- Turns the trigger of an outdoor fuse when the fuse link melts. Until then, perhaps for years, the link's tail holds the trigger against it.
- Datum: the trigger's pivot pin, which carries a spacer 10 mm across and 15 mm long.
- The trigger is a channel, 16 mm between its cheeks, with its floor 12.5 mm below the pin. The floor must be pushed down on the outward side.
- The fixed body offers a vertical wall 7.25 mm inward of the pin, from 7 mm above it up to a roof at 13.5 mm.
- The trigger turns 90 degrees and must still be pushed at the end.
- The tail holds the trigger on a lever of 24.5 mm and may carry 45 N. Other parts already put 9 N on it, and more while a lineman pulls on the holder.
- It must work at -40 °C and after rain and ice.
- Quantity: 20,000 a year.

A torsion coil round the spacer fits the narrow channel and pushes through the whole 90 degrees. The torque has to be firm enough to start a trigger that has stood for years, yet leave most of the link's 45 N free.

I use 1.5 mm wire on a mean diameter of 13 mm, with about 6.2 turns when armed. The rate is 190,000 × 1.5⁴ / (64 × 13 × 6.2) = 186 N mm per radian, or 3.3 per degree. With 20 degrees of wind left at the end of travel, the armed spring is wound 110 degrees and gives 0.36 N m. That puts 15 N on the tail. The wire's bending stress is 32 × 360 / (π × 1.5³) = 1,090 MPa, which calls for hard-drawn spring wire. Stainless 301 also stands the weather without a coating.

Arming winds the coil tighter, and it still clears the spacer by 0.75 mm all round. A pitch of 1.85 mm keeps the turns from rubbing, and the coil is 13 mm long.

One leg, 12 mm long, stands against the wall below the roof. The other, 14 mm long, slopes down 25 degrees to the trigger's floor.

The part in FreeCAD (millimetres):

```python
"""The trigger's spring, drawn armed, with the pivot pin along z, +y up and -x outward.

Coil it to its free shape, not to this one: 110 degrees less wind, so 5.9 turns on a mean diameter of 13.7.
"""

from math import cos, radians, sin

import FreeCAD as App
import Part
from FreeCAD import Vector


def step(start, length, angle):
    """The point that lies a length from start, at an angle from +x."""
    return start[0] + length * cos(radians(angle)), start[1] + length * sin(radians(angle))


COIL_D = 13
COIL_WIRE = 1.5
COIL_PITCH = 1.85
COIL_TURNS = 6
COIL_LEGS = (12, 14)
LEG_DROP = 25  # the second leg slopes down to the trigger's floor
COIL_ANGLE = 360 * COIL_TURNS + 90 - LEG_DROP
COIL_RISE = COIL_PITCH * COIL_ANGLE / 360
COIL_ENDS = [(COIL_D / 2, 0, -COIL_RISE / 2), (*step((0, 0), COIL_D / 2, -COIL_ANGLE), COIL_RISE / 2)]
LEG_TIPS = [(COIL_D / 2, COIL_LEGS[0], -COIL_RISE / 2), (*step(COIL_ENDS[1], COIL_LEGS[1], -COIL_ANGLE - 90), COIL_RISE / 2)]

# left-handed helix, centred on the origin
coil = Part.makeHelix(COIL_PITCH, COIL_RISE, COIL_D / 2, 0, True)
coil.translate(Vector(0, 0, -COIL_RISE / 2))
path = Part.Wire(coil.Edges)

ends = [(Vector(*end), Vector(*tip) - Vector(*end)) for end, tip in zip(COIL_ENDS, LEG_TIPS)]
profile = Part.Wire(Part.Circle(ends[0][0], ends[0][1], COIL_WIRE / 2).toShape())
spring = path.makePipeShell([profile], True, True)

legs = [Part.makeCylinder(COIL_WIRE / 2, leg, start, direction) for (start, direction), leg in zip(ends, COIL_LEGS)]
spring = spring.multiFuse(legs).removeSplitter()

result = spring
Part.show(result)
```
